At the front left corner of a desktop plotter, one part joins a side rail to the cross member below it and holds a belt idler. Taking the rail's end face, top and centreline as datum: the 20 x 40 mm rail has M5 threads in its end 10 and 30 mm down, a slot for M5 nuts along its top and a 2 mm chamfer on its top end edge; the cross member's slotted face is flush with the rail's end, its centre 55 mm down and its tip 10 mm outboard; the idler, 15 mm across on an M5 axle, hangs 22 mm inboard and 11 mm back, its middle 14.75 mm down, and must slide 2.25 mm forward and 1.25 mm back. The belt pulls it rearward with up to 96 N, a hand can load the corner with 100 N, and the gantry's wheels must be stopped 22 mm from the rail's end.

Two faces at a right angle do everything, so this is one bend in 2 mm stainless sheet. The web, 40 mm wide, takes two M5 screws into the rail's end and two into the cross member, 30 mm apart so that the corner can't rack. The flange lies on the rail, held by two M5 screws, and its rear edge at 22 mm is the gantry's stop.

The inside radius of 2 mm fits over the rail's chamfer. The idler's axle stands in a slot 5.2 mm wide with 3.5 mm of travel; fully tightened, the idler still clears the web by 1.25 mm.

The belt's pull bends the flange. With slot and screw hole both taken off its full width, 29.3 mm is left: 96 x 15.75 / (29.3 x 2² / 6) = 77 MPa, well within 304.

The first flange hole starts only 1.25 mm from the bend. Cut in the flat, it would be drawn oval, so it is drilled after bending.

The part in build123d (millimetres):

```python
"""Left front bracket."""

from build123d import *

CELL = 20
FOOT_H = 6
RAIL_X, RAIL_L, RAIL_GAP = 211, 560, 5
CROSS_Z = FOOT_H + CELL / 2
RAIL_Z = FOOT_H + CELL + RAIL_GAP + CELL
RAIL_TOP = RAIL_Z + CELL
M5_CLEAR = 5.5
AXLE_CLEAR = 5.2
SHEET_T, CORNER_R, BEND_NOTCH = 2, 2.5, 1
BRACKET_W, BRACKET_H = 40, RAIL_TOP - FOOT_H
CROSS_SCREWS = (-5, 25)
FRONT_FLANGE = 22
FRONT_TOP_SCREWS = (6, 16)
TAKE_UP, LET_OFF = 2.25, 1.25  # a front idler slides so far in its slot to tighten and to slacken its belt
IDLER_X, FRONT_IDLER_Y = 189, 11 - RAIL_L / 2


def outline(*corners):
    """A face through (x, y) or (x, y, radius) corners."""
    with BuildSketch(mode=Mode.PRIVATE) as sketch:
        with BuildLine():
            Polyline(*[c[:2] for c in corners], close=True)
        make_face()
        for corner in corners:
            if len(corner) == 3:
                fillet(sketch.vertices().sort_by_distance(corner[:2])[0], corner[2])
    face = sketch.sketch.face()
    return face if face.normal_at().Z > 0 else -face


def bend(x0, x1, t):
    """The 90 degree bend, inner radius t, between a web in front of y = 0 and a flange above z = 0."""
    with BuildPart(mode=Mode.PRIVATE) as corner:
        with BuildSketch(Plane.YZ.offset(x0)):
            with Locations((t, -t)):
                Circle(2 * t)
                Circle(t, mode=Mode.SUBTRACT)
                Rectangle(2 * t, 2 * t, align=(Align.MAX, Align.MIN), mode=Mode.INTERSECT)
        extrude(amount=x1 - x0)
    return corner.part


def holes(d, *centres):
    """Round holes in the sketch being drawn."""
    with Locations(*centres):
        Circle(d / 2, mode=Mode.SUBTRACT)


def core_heights(cells):
    return [(k - (cells - 1) / 2) * CELL for k in range(cells)]


BRACKET_OUT, BRACKET_IN = -CELL / 2, BRACKET_W - CELL / 2
BRACKET_WEB_HOLES = [(0, z - CELL) for z in core_heights(2)] + [(x, CROSS_Z - RAIL_TOP) for x in CROSS_SCREWS]
FRONT_IDLER_AT = (RAIL_X - IDLER_X, FRONT_IDLER_Y + RAIL_L / 2)

with BuildPart() as bracket:
    with BuildSketch(Plane.XZ):  # web
        add(outline((BRACKET_OUT, -SHEET_T), (BRACKET_OUT, -BRACKET_H, CORNER_R), (BRACKET_IN, -BRACKET_H, CORNER_R), (BRACKET_IN, -SHEET_T)))
        holes(M5_CLEAR, *BRACKET_WEB_HOLES)
    extrude(amount=SHEET_T)
    add(bend(BRACKET_OUT + BEND_NOTCH, BRACKET_IN - BEND_NOTCH, SHEET_T))
    with BuildSketch():  # flange
        add(outline((BRACKET_OUT, SHEET_T), (BRACKET_IN, SHEET_T), (BRACKET_IN, FRONT_FLANGE, CORNER_R), (BRACKET_OUT, FRONT_FLANGE, CORNER_R)))
        holes(M5_CLEAR, *[(0, y) for y in FRONT_TOP_SCREWS])
        with Locations((FRONT_IDLER_AT[0], FRONT_IDLER_AT[1] + (LET_OFF - TAKE_UP) / 2)):  # the idler slides toward the web to tension its belt
            SlotCenterToCenter(TAKE_UP + LET_OFF, AXLE_CLEAR, rotation=90, mode=Mode.SUBTRACT)
    extrude(amount=SHEET_T)

result = bracket.part
```
